Design the soft finger of an air-driven gripper for juicy food. Pressure must curl it onto the goods and vacuum swing it away.

Datum: centre of its socket's mouth, z up the socket, x away from the goods. The socket is D-shaped: R10.4 nose, flat at x −10.4, 21.4 wide there, 10.5 deep. Air enters through a 13.8 mm hole in its ceiling. A steel insert in its root holds it: 18 mm round from z 0.4 to 8.1, a 15 mm neck above. It goes in from the top; its lowest 2.4 mm taper to 15.2 mm.

Facing sockets are 59.2 mm apart and splay 15° outward; neighbours in a row, 39 mm. Goods are 40 to 110 mm wide. Aim for a squeeze of 2.45 N at 1.2 bar, about 58 mm below the mouth. Supply: −0.3 to 1 bar, at most −0.5 to 1.2 bar. Life: 10 million grips. Yearly need: 900.

Food contact and millions of bends point to silicone, here 60 Shore A. At 900 a year a split mould with a core pays.

The back has six folds with an even 1.1 mm wall, which open under pressure. The gripping face is 3.4 mm thick behind its ribs and hardly stretches, so the finger curls toward the goods. Grooves between the seven ribs keep that face bendable. The folds get shallower toward the tip, where the pad's force has less lever. The chamber's front corners are about R3 in the folds to spread the strain, but only about R1.3 in the last valley, where the chamber is just 3.1 mm deep; squeeze and life must be tested.

The last pad starts 56.5 mm below the mouth, which puts facing pads 67 mm apart at rest, between the narrowest and widest goods.

At the root, a D-shaped collar sets the direction. Its inward lip with a bead is 3 mm thick, so the 2.4 mm between insert and ceiling squeezes it by 20%. A band round the collar, 0.35 mm oversize, shuts the socket's mouth against juice.

The model, in CadQuery:

```python
"""Finger."""

import math
import cadquery as cq

FINGER_LENGTH, FINGER_WIDTH = 66.5, 19
FACE_X, FACE_EDGE_R = -9.5, 1  # the gripping face
ROOT_DEPTH, ROOT_R, ROOT_FLARE, ROOT_FLARE_LENGTH = 19, 3, 0.7, 3.5
FIRST_FOLD, FOLD_PITCH = 9, 8.7
FOLDS = [  # from the gripping face: depth at the valley above the fold, its radius, depth at the crest, its radius
    (13.2, 1.0, 19.4, 3.0),
    (12.8, 1.0, 18.7, 3.0),
    (12.0, 1.0, 17.7, 3.0),
    (10.4, 1.2, 16.4, 2.8),
    (9.0, 1.4, 14.6, 2.5),
    (7.6, 1.5, 12.2, 2.5),
]
BLADE, BLADE_START, BLADE_BLEND_R = 3.8, 62.5, 7
TIP_LAND, TIP_BACK_R, TIP_CORNER_R = 1, 1.5, 2
BACK_FULLNESS, BLADE_FULLNESS = 2.35, 4.5  # 2 is an ellipse, more is squarer
RIBS, RIB_PITCH, FIRST_PAD = 7, 8.3, 6.7
PAD_LENGTH, PAD_WIDTH, PAD_HEIGHT, PAD_R = 3.4, 16.4, 1.6, 0.4
GROOVE_R, GROOVE_DEPTH, GROOVE_ABOVE_PAD, GROOVE_LIP_R = 1.8, 1.6, 2.1, 0.7
WALL, FACE_WALL = 1.1, 3.4  # silicone of 60 Shore A: even all over the folds, thick behind the ribs
CHAMBER_FLAT, CHAMBER_END_FLAT = 10.4, 7.4  # width of that wall's flat; beside it, corners of about R3, down to R1.3 in the last valley, spread the strain
CHAMBER_END, CHAMBER_END_R = 56, 0.8
COLLAR_R, COLLAR_WIDTH, COLLAR_CORNER_R, COLLAR_START = 10.2, 21, 2, 0.2
BAND_SQUEEZE, BAND_HEIGHT, BAND_RAMP = 0.35, 1.2, 1.5  # a band round the collar shuts the socket's mouth against juice and wash water
LIP, LIP_SQUEEZE = 3, 0.6  # the collar's inward lip with its bead is the gasket
BEAD_D, BEAD_WIDTH, BEAD_HEIGHT = 17, 1.6, 0.8
SOCKET_DEPTH, SOCKET_PLAY, SOCKET_LEAD = 10.5, 0.2, 0.4
INSERT_D, INSERT_HEIGHT, INSERT_R = 18, 7.7, 0.5
NOSE_LENGTH, NOSE_ANGLE = 2.4, 30  # the cone that opens the finger's lip
SPIGOT_D = 15
LAST_FOLD = FIRST_FOLD + (len(FOLDS) - 1) * FOLD_PITCH
PADS = [FIRST_PAD + k * RIB_PITCH for k in range(RIBS)]
SHOULDER_Z = SOCKET_DEPTH - LIP + LIP_SQUEEZE
NOSE_D = INSERT_D - 2 * NOSE_LENGTH * math.tan(math.radians(NOSE_ANGLE))
COLLAR_TOP = SOCKET_DEPTH + LIP_SQUEEZE - BEAD_HEIGHT


def d_outline(nose_x, nose_r, face_x, width, corner_r):
    """The D of a finger's root: a flat face, two sides that lean in, and a round nose."""
    reach = math.hypot(face_x - nose_x, width / 2)
    turn = math.atan2(width / 2, face_x - nose_x) - math.acos(nose_r / reach)
    x, y = nose_x + nose_r * math.cos(turn), nose_r * math.sin(turn)
    return (
        cq.Sketch()
        .segment((x, y), (face_x, width / 2))
        .segment((face_x, width / 2), (face_x, -width / 2))
        .segment((face_x, -width / 2), (x, -y))
        .arc((x, -y), (nose_x + nose_r, 0), (x, y))
        .assemble()
        .vertices("<X")
        .fillet(corner_r)
    )


def collar_outline(more=0):
    """The collar's D, or one that much larger all round"""
    return d_outline(0, COLLAR_R + more, -COLLAR_R - more, COLLAR_WIDTH + 2 * more, COLLAR_CORNER_R + more)


def fold_arcs(wall=0):
    """Root, valleys, crests and the blend into the blade as (way down, depth of the centre, radius; negative in a valley); with a wall, those of the air chamber."""
    arcs = [(0, ROOT_DEPTH - ROOT_R, ROOT_R - wall)]
    for k, (valley, valley_r, crest, crest_r) in enumerate(FOLDS):
        way = FIRST_FOLD + k * FOLD_PITCH
        arcs += [(way - FOLD_PITCH / 2, valley + valley_r, -valley_r - wall), (way, crest - crest_r, crest_r - wall)]
    return [*arcs, (BLADE_START, BLADE + BLADE_BLEND_R, -BLADE_BLEND_R - wall)]


def fold_line(arcs):
    """The line of the finger's back as (way down, depth): the arcs, joined by tangents."""
    slopes = [math.atan2(d - b, c - a) + math.asin((q - r) / math.hypot(c - a, d - b)) for (a, b, r), (c, d, q) in zip(arcs, arcs[1:])]
    line = []
    for (way, depth, r), start, end in zip(arcs, [0, *slopes], [*slopes, 0]):
        turns = [start + (end - start) * k / 24 for k in range(25)]
        line += [(way - r * math.sin(t), depth + r * math.cos(t)) for t in turns]
    return line


def evenly(rows, count=None):
    """Rows at even steps along the line through the given ones: that many steps, or steps of a millimetre."""
    run = [0]
    for a, b in zip(rows, rows[1:]):
        run.append(run[-1] + math.dist(a[:3], b[:3]))
    count, out = count or round(run[-1]), []
    for k in range(count):
        s = run[-1] * k / count
        i = sum(r <= s for r in run) - 1
        out.append([a + (b - a) * (s - run[i]) / (run[i + 1] - run[i]) for a, b in zip(rows[i], rows[i + 1])])
    return [*out, rows[-1]]


def ease(value, start, end):
    """From 0 at start to 1 at end, without a kink."""
    t = min(max((value - start) / (end - start), 0), 1)
    return t * t * (3 - 2 * t)


def arch_radius(turn, depth, half, fullness):
    return (abs(math.cos(turn) / depth) ** fullness + abs(math.sin(turn) / half) ** fullness) ** (-1 / fullness)


def half_width(way):
    return FINGER_WIDTH / 2 + ROOT_FLARE * ease(way, ROOT_FLARE_LENGTH, -1)


def section(z, face, back, half, fullness, edge_r):
    """A cut across the finger: the flat gripping face, its two rounded edges, and the arched back."""
    x = face + edge_r
    turns = [math.pi * (k / 13 - 0.5) for k in range(14)]
    scales = [arch_radius(t, 1, 1, fullness) for t in turns]
    arch = [cq.Vector(x + (back - x) * s * math.cos(t), half * s * math.sin(t), z) for t, s in zip(turns, scales)]
    ways = [cq.Vector(way * (back - x) * math.pi / 13, 0, 0) for way in (1, -1)]
    near, far = cq.Vector(face, edge_r - half, z), cq.Vector(face, half - edge_r, z)
    return cq.Wire.assembleEdges([
        cq.Edge.makeSpline(arch, tangents=ways, parameters=list(range(14)), scale=False),
        cq.Edge.makeTangentArc(arch[-1], cq.Vector(-1, 0, 0), far),
        cq.Edge.makeLine(far, near),
        cq.Edge.makeTangentArc(near, cq.Vector(0, -1, 0), arch[0]),
    ])


def skin_sections():
    """From inside the collar over the six folds to the blade's rounded end."""
    rows = [(way, depth, half_width(way), 0) for way, depth in [(-1, ROOT_DEPTH), *fold_line(fold_arcs())]]
    for turn in (math.pi / 2 * k / 12 for k in range(13)):
        way, drop = FINGER_LENGTH - TIP_CORNER_R * (1 - math.sin(turn)), 1 - math.cos(turn)
        rows.append((way, BLADE - TIP_BACK_R * drop, FINGER_WIDTH / 2 - TIP_CORNER_R * drop, (BLADE - TIP_BACK_R - TIP_LAND) * drop))
    sections = []
    for way, depth, half, lift in evenly(rows):
        fullness = BACK_FULLNESS + (BLADE_FULLNESS - BACK_FULLNESS) * ease(way, LAST_FOLD, BLADE_START)
        sections.append(section(-way, FACE_X + lift, FACE_X + depth, half, fullness, min(FACE_EDGE_R, (depth - lift) / 3)))
    return sections


def chamber_section(skin, way, more):
    """A cut across the air chamber: it keeps its wall, and so much more, from the folds above and below it"""
    wall, face, near = WALL + more, FACE_X + FACE_WALL + more, []
    for turn in (math.pi * k / 40 for k in range(41)):
        w, inset = way + wall * math.cos(turn), wall * math.sin(turn)
        i = sum(row[0] < w for row in skin)
        (a, b), (c, d) = skin[i - 1], skin[i]
        near.append((b + (d - b) * (w - a) / (c - a) - FACE_EDGE_R - inset, half_width(w) - inset))
    turns = [math.radians(k) for k in range(91)]
    radii = [min(arch_radius(t, depth, half, BACK_FULLNESS) for depth, half in near) for t in turns]
    arch = [(FACE_X + FACE_EDGE_R + r * math.cos(t), r * math.sin(t), -way) for t, r in zip(turns, radii)]
    # The corner is the largest circle that starts at the flat's edge and stays inside the arch
    edge = (CHAMBER_FLAT + (CHAMBER_END_FLAT - CHAMBER_FLAT) * way / CHAMBER_END) / 2 - more
    r, last = min((((x - face) ** 2 + (y - edge) ** 2) / (2 * (x - face)), k) for k, (x, y, _) in enumerate(arch) if x > face)
    start = math.atan2(arch[last][1] - edge, arch[last][0] - face - r)
    corner = [(face + r * (1 + math.cos(t)), edge + r * math.sin(t), -way) for t in (start + (math.pi - start) * k / 24 for k in range(25))]
    side = evenly(arch[:last] + corner, 10)
    points = [cq.Vector(*p) for p in [*[(x, -y, z) for x, y, z in side[:0:-1]], *side]]
    step = math.dist(side[-1], side[-2])
    return cq.Wire.assembleEdges([
        cq.Edge.makeSpline(points, tangents=[cq.Vector(0, -step, 0)] * 2, parameters=list(range(len(points))), scale=False),
        cq.Edge.makeLine(points[-1], points[0]),
    ])


def chamber_sections():
    """The air chamber follows the folds and ends, rounded, in the last one"""
    skin = [(-ROOT_FLARE_LENGTH, ROOT_DEPTH), *fold_line(fold_arcs())]
    crown = evenly([(-1, ROOT_DEPTH - WALL), *fold_line(fold_arcs(WALL))])
    rows = [(way, 0) for way, _ in crown if way < CHAMBER_END - 1.2 * CHAMBER_END_R]
    rows += [(CHAMBER_END - CHAMBER_END_R * (1 - math.sin(t)), CHAMBER_END_R * (1 - math.cos(t))) for t in (0.2, 0.7, 1.2)]
    return [chamber_section(skin, way, more) for way, more in rows]


def groove_cutter():
    """Grooves with rounded lips, joined in front of the gripping face"""
    lip_x, groove_x = FACE_X - GROOVE_LIP_R / 4, FACE_X + GROOVE_DEPTH - GROOVE_R
    # From a groove's centre to that of its lip's rounding, and to the point where the two arcs meet
    dx = lip_x + GROOVE_LIP_R - groove_x
    dz = math.sqrt((GROOVE_R + GROOVE_LIP_R) ** 2 - dx**2)
    share = GROOVE_R / (GROOVE_R + GROOVE_LIP_R)
    meet_x, meet_z = groove_x + dx * share, dz * share
    outline = cq.Workplane("XZ").moveTo(lip_x, -1)
    for way in PADS:
        z = GROOVE_ABOVE_PAD - way
        outline = (
            outline.lineTo(lip_x, z + dz)
            .tangentArcPoint((meet_x, z + meet_z), relative=False)
            .threePointArc((groove_x + GROOVE_R, z), (meet_x, z - meet_z))
            .tangentArcPoint((lip_x, z - dz), relative=False)
        )
    return (
        outline.lineTo(lip_x, -1 - FINGER_LENGTH)
        .lineTo(lip_x - 3 * GROOVE_R, -1 - FINGER_LENGTH)
        .lineTo(lip_x - 3 * GROOVE_R, -1)
        .close()
        .extrude(FINGER_WIDTH, both=True)
    )


def finger_body():
    """The finger's outside."""
    band = SOCKET_PLAY + BAND_SQUEEZE
    # The collar with its band and its sealing bead
    outlines = [
        collar_outline(more).moved(cq.Location(cq.Vector(0, 0, COLLAR_START + z)))
        for z, more in ((0, band), (BAND_HEIGHT, band), (BAND_HEIGHT + BAND_RAMP, 0), (COLLAR_TOP - COLLAR_START, 0))
    ]
    collar = cq.Workplane("XY").placeSketch(*outlines).loft(ruled=True).faces(">Z").edges().chamfer(SOCKET_LEAD)
    bead = cq.Sketch().rect(BEAD_WIDTH, 2 * BEAD_HEIGHT).vertices().fillet(BEAD_HEIGHT / 2)
    collar = collar.union(
        cq.Workplane("XZ")
        .placeSketch(bead.moved(cq.Location(cq.Vector(BEAD_D / 2, COLLAR_TOP, 0))))
        .revolve(360, (0, 0, 0), (0, 1, 0))
    )
    # Grooves with rounded lips part the gripping face into ribs, each with a raised pad
    pad = cq.Sketch().rect(PAD_HEIGHT + 2 * PAD_R, PAD_LENGTH).vertices().fillet(PAD_R)
    pad_x = FACE_X - PAD_HEIGHT / 2 + PAD_R
    pads = (
        cq.Workplane("XZ")
        .placeSketch(*[pad.moved(cq.Location(cq.Vector(pad_x, -way - PAD_LENGTH / 2, 0))) for way in PADS])
        .extrude(PAD_WIDTH / 2, both=True)
    )
    return cq.Workplane(obj=cq.Solid.makeLoft(skin_sections())).union(collar).cut(groove_cutter()).union(pads)


def insert_body():
    """The root insert below its shoulder, with its conical nose; the finger's pocket has the same shape"""
    return (
        cq.Workplane("XZ")
        .polyline([(0, 0), (0, -INSERT_HEIGHT), (NOSE_D / 2, -INSERT_HEIGHT), (INSERT_D / 2, NOSE_LENGTH - INSERT_HEIGHT), (INSERT_D / 2, 0)])
        .close()
        .revolve(360, (0, 0, 0), (0, 1, 0))
        .edges("%CIRCLE")
        .fillet(INSERT_R)
    )


def finger_room():
    """The air chamber, the pocket of the root insert, and the opening in the lip, which the bead's flank makes a funnel"""
    pocket = insert_body().translate((0, 0, SHOULDER_Z))
    opening = cq.Workplane("XY", origin=(0, 0, SHOULDER_Z)).circle(SPIGOT_D / 2).extrude(LIP)
    return cq.Workplane(obj=cq.Solid.makeLoft(chamber_sections())).union(pocket).union(opening)


result = finger_body().cut(finger_room())
```
